A belt drive on a grinder's wheel head must be closed off from fingers, sleeves and dust. The cover's mouth rests on a flat plate, which is zero. The lower pulley is 56 mm across. The upper is 71 mm across, 146 mm above it, and moves 10 mm up or down to tension the belt. The lower shaft ends at 38.5 mm, the upper at 33.5 mm. Two posts with M5 threads stand inside the belt's loop, 13 mm each side of the centre line and 44 mm above the lower axis, and end at 45 mm. The head turns about a vertical axis 107.5 mm behind the plate's face. At and below the lower shaft's height, everything must stay within 162 mm of that axis. The yearly number is 300.

The inside follows the pulleys: about 37 mm radius round the lower and 49 mm round the upper. The upper round is centred 152 mm up, so the pulley still has more than 8 mm over it at its highest.

The posts set the inside depth at 45 mm, which leaves 6.5 mm beyond the lower shaft. With a 4 mm wall the cover is 49 mm deep. A square edge at the lower end would reach about 161 mm from the turning axis. A 7 mm outer radius brings that to 160 mm, and also makes a softer edge for hands.

Two 5.5 mm holes in the front take screws into the posts, so there are no lugs outside and the cover lifts off in one piece.

A deep rounded shell like this would need press tools in sheet. At 300 a year, sand-cast A356 with 1.5° draft needs only a pattern and a core. The rim is faced flat, so it closes on its plate, and the cover is painted.

CAD program (build123d, mm):

```python
"""Belt cover."""

from math import asin, cos, degrees, radians, sin
from build123d import *

UP = (0, 0, 1)
DOWN = (0, 0, -1)
RIGHT = (1, 0, 0)
BACK = (0, 1, 0)
ORIGIN = (0, 0, 0)
CUT, BASED = Mode.SUBTRACT, (Align.CENTER, Align.CENTER, Align.MIN)
CLEAR = {4: 4.5, 5: 5.5, 6: 6.6, 8: 9, 10: 11, 14: 15.5}
DRAFT = 2
CAST_FILLET = 3
RIM_STOCK = 5  # on an open rim, which carries the gate and its blend
SPINDLE_Z = 72
CAST_WALL = 4
MOTOR_PLATE_Z = 135
MOTOR_PLATE_T = 12
MOTOR_H = 71
MOTOR_Z = MOTOR_PLATE_Z + MOTOR_PLATE_T + MOTOR_H
BELT_CENTRES = MOTOR_Z - SPINDLE_Z
BELT_COVER_R = (41, 53)
BELT_COVER_CENTRES = BELT_CENTRES + 6
PILLAR_L = 45
PILLARS = [(-13, 44), (13, 44)]


def facing(at, way=UP, turn=0):
    """A place whose z axis points the given way."""
    return Plane(at, x_dir=BACK if way[0] else RIGHT, z_dir=way).location * Rot(0, 0, turn)


def polar(r, angle):
    return r * cos(radians(angle)), r * sin(radians(angle))


def level(points, z):
    return [(x, y, z) for x, y in points]


def outline(points):
    """A closed sketch through (u, v), or (u, v, corner radius)."""
    with BuildSketch() as sketch:
        with BuildLine():
            Polyline(*[point[:2] for point in points], close=True)
        make_face()
        for u, v, radius in (point for point in points if len(point) == 3):
            fillet(sketch.vertices().sort_by_distance((u, v, 0))[0], radius)
    return sketch.sketch


def drafted(points, ends, edge=0.0, mode=Mode.ADD, plane=Plane.XY, angle=DRAFT):
    """A cast form, from an outline or a sketch, that narrows by the draft from its first end to its second, where edge rounds it."""
    form = Solid.extrude((outline(points) if isinstance(points, list) else points).face(), (0, 0, abs(ends[1] - ends[0])))
    form = form.draft(form.faces().sort_by(Axis.Z)[1:-1], Plane.XY, angle)
    if edge:
        form = form.fillet(edge, form.edges().group_by(Axis.Z)[-1])
    add(plane.offset(ends[0]).location * (form if ends[1] > ends[0] else form.mirror(Plane.XY)), mode=mode)


def bosses(d, length, places=(ORIGIN,), way=UP, mode=Mode.ADD):
    with Locations(*[place if isinstance(place, Location) else facing(place, way) for place in places]):
        Cylinder(d / 2, length, align=BASED, mode=mode)


def holes(d, depth, places=(ORIGIN,), way=DOWN):
    bosses(d, depth, places, way, CUT)


def belt_outline(radii, centres):
    """Two rounds, the lower on the origin and the upper so far above it, joined by their tangents."""
    lean = degrees(asin((radii[1] - radii[0]) / centres))
    (x0, y0), (x1, y1) = polar(radii[0], -lean), polar(radii[1], -lean)
    y1 += centres
    with BuildSketch() as sketch:
        with BuildLine():
            Line((x0, y0), (x1, y1))
            ThreePointArc((x1, y1), (0, centres + radii[1]), (-x1, y1))
            Line((-x1, y1), (-x0, y0))
            ThreePointArc((-x0, y0), (0, -radii[0]), (x0, y0))
        make_face()
    return sketch.sketch


def belt_cover_form(inset=0):
    with BuildPart() as form:
        drafted(belt_outline([r - inset for r in BELT_COVER_R], BELT_COVER_CENTRES), (-RIM_STOCK, PILLAR_L + CAST_WALL - inset), CAST_FILLET + CAST_WALL - inset, angle=1.5)
    return form.part


with BuildPart() as cover:
    add(belt_cover_form())
    add(belt_cover_form(CAST_WALL), mode=CUT)
    split(bisect_by=Plane.XY)
    holes(CLEAR[5], CAST_WALL, level(PILLARS, PILLAR_L), UP)

result = cover.part
```
